Needed: 8,000 a year of the top of an outrunner's rotating bell, which drives a propeller directly. Heights are from the top edge of the steel ring below it.

- Steel ring: 16.40 mm bore, 18 mm outside, to be held concentric.
- Twelve magnets in that ring, 1 mm thick, each covering 23 degrees, tops at -1.2 mm. They need even spacing.
- Shaft: 2.02 mm, reaching up to +8.1 mm, with a collar whose top is at 0.
- Fixed windings reach -0.4 mm between radii 4.2 and 6.3 mm. The stator, of radius 7 mm, reaches -1.4 mm. Cooling air must pass the windings.
- Propeller: 5 mm bore, hub 10.5 mm wide at its base and 6.5 mm high, blades starting 0.2 mm above its base. An M5 lock nut, 6.6 mm high, holds it; the thread must reach its nylon ring.
- 40 mN m, 5 N thrust, 42,000 rpm.

At 42,000 rpm everything must run true, so the bore, spigot, propeller seat and stub are turned in one chucking from 7075-T6.

The 16.46 mm spigot presses 0.06 mm into the ring. It is hollowed to 14.8 mm, which clears the windings. Twelve ribs, 0.8 mm wide and 1 mm deep, are milled below it to space the magnets with about 0.1 mm of play.

The propeller sits on a 9 mm seat at +4.1 mm, which lifts its blades clear of the rim. A plain 4.96 mm pilot centres its bore over the first 5 mm. M5 thread follows for 8 mm. It starts inside the hub, so the nut clamps before it runs out of thread, and it ends 13 mm above the seat, past the start of the nylon ring.

Six curved vents, 2.5 mm wide on a 6 mm radius, open over the copper.

The model, in CadQuery:

```python
"""Bell cap. The bell's vented top, with the propeller's seat and its M5 stub, and a rib between each two magnets.

The steel ring's top edge, from which the brief gives its heights, lies at z = CAP_Z = 13.9 here; up is +z."""

import math
import cadquery as cq

M5 = 5
TUBE_TOP = 12.8
BEARING_FLANGE_T = 0.6
BELL_D = 18
RING_BORE = 16.4
COLLAR_T = 0.5
CAP_Z = TUBE_TOP + BEARING_FLANGE_T + COLLAR_T
RIM_T, SPIGOT_H, SPIGOT_D, CAP_RECESS = 0.9, 1.2, RING_BORE + 0.06, 14.8
RIM_EDGE, CONE_TOP, SEAT_D, SEAT_Z = 0.4, 15.7, 9, 18
STUB_TOP, STUB_THREAD, STUB_LEAD = 31, 8, 0.5  # M5, long enough to reach through the nut's nylon ring
PILOT_D, PILOT_TOP = M5 - 0.04, STUB_TOP - STUB_THREAD  # centres the propeller in its 5 mm bore
VENTS, VENT_R, VENT_W, VENT_SWEEP = 6, 6, 2.5, 21
MAGNETS = 12
RIB_W, RIB_H, RIB_D = 0.8, 1, RING_BORE - 0.1  # the cap's ribs space the magnets, with 0.1 of play
SHAFT_D = 2
EDGE = 0.2  # lead-in on small turned pieces


def turned(profile):
    """A solid of revolution about z from corners (radius, z)."""
    return cq.Workplane("XZ").polyline(profile).close().revolve(360, (0, 0), (0, 1))


def vent_outline(plane):
    """An arc-shaped slot about the x axis, with round ends."""
    a = math.radians(VENT_SWEEP / 2)
    c, s = math.cos(a), math.sin(a)
    r, inner, outer = VENT_W / 2, VENT_R - VENT_W / 2, VENT_R + VENT_W / 2
    tip = (VENT_R * c - r * s, VENT_R * s + r * c)
    return (
        plane.moveTo(inner * c, -inner * s)
        .threePointArc((inner, 0), (inner * c, inner * s))
        .threePointArc(tip, (outer * c, outer * s))
        .threePointArc((outer, 0), (outer * c, -outer * s))
        .threePointArc((tip[0], -tip[1]), (inner * c, -inner * s))
        .close()
    )


seat, rim, bore = CAP_Z - SPIGOT_H, CAP_Z + RIM_T, SHAFT_D / 2
cap = turned([(bore, CAP_Z + EDGE), (bore + EDGE, CAP_Z), (CAP_RECESS / 2, CAP_Z), (CAP_RECESS / 2, seat), (RIB_D / 2, seat),
              (SPIGOT_D / 2, seat + EDGE), (SPIGOT_D / 2, CAP_Z), (BELL_D / 2, CAP_Z), (BELL_D / 2, rim - RIM_EDGE),
              (BELL_D / 2 - RIM_EDGE, rim), (SEAT_D / 2, CONE_TOP), (SEAT_D / 2, SEAT_Z), (PILOT_D / 2, SEAT_Z),
              (PILOT_D / 2, PILOT_TOP - EDGE), (M5 / 2, PILOT_TOP), (M5 / 2, STUB_TOP - STUB_LEAD), (M5 / 2 - STUB_LEAD, STUB_TOP),
              (bore + EDGE, STUB_TOP), (bore, STUB_TOP - EDGE)])

ring = cq.Workplane("XY", origin=(0, 0, seat)).circle(RIB_D / 2).circle(CAP_RECESS / 2).extrude(-RIB_H)
ribs = (
    cq.Workplane("XY", origin=(0, 0, seat))
    .polarArray((RIB_D + CAP_RECESS) / 4, 0, 360, MAGNETS)
    .rect(RIB_D - CAP_RECESS, RIB_W)
    .extrude(-RIB_H)
    .intersect(ring)
)
cap = cap.union(ribs)

vent = vent_outline(cq.Workplane("XY", origin=(0, 0, CAP_Z))).extrude(CONE_TOP - CAP_Z)
for i in range(VENTS):
    cap = cap.cut(vent.rotate((0, 0, 0), (0, 0, 1), i * 360 / VENTS))

result = cap
```
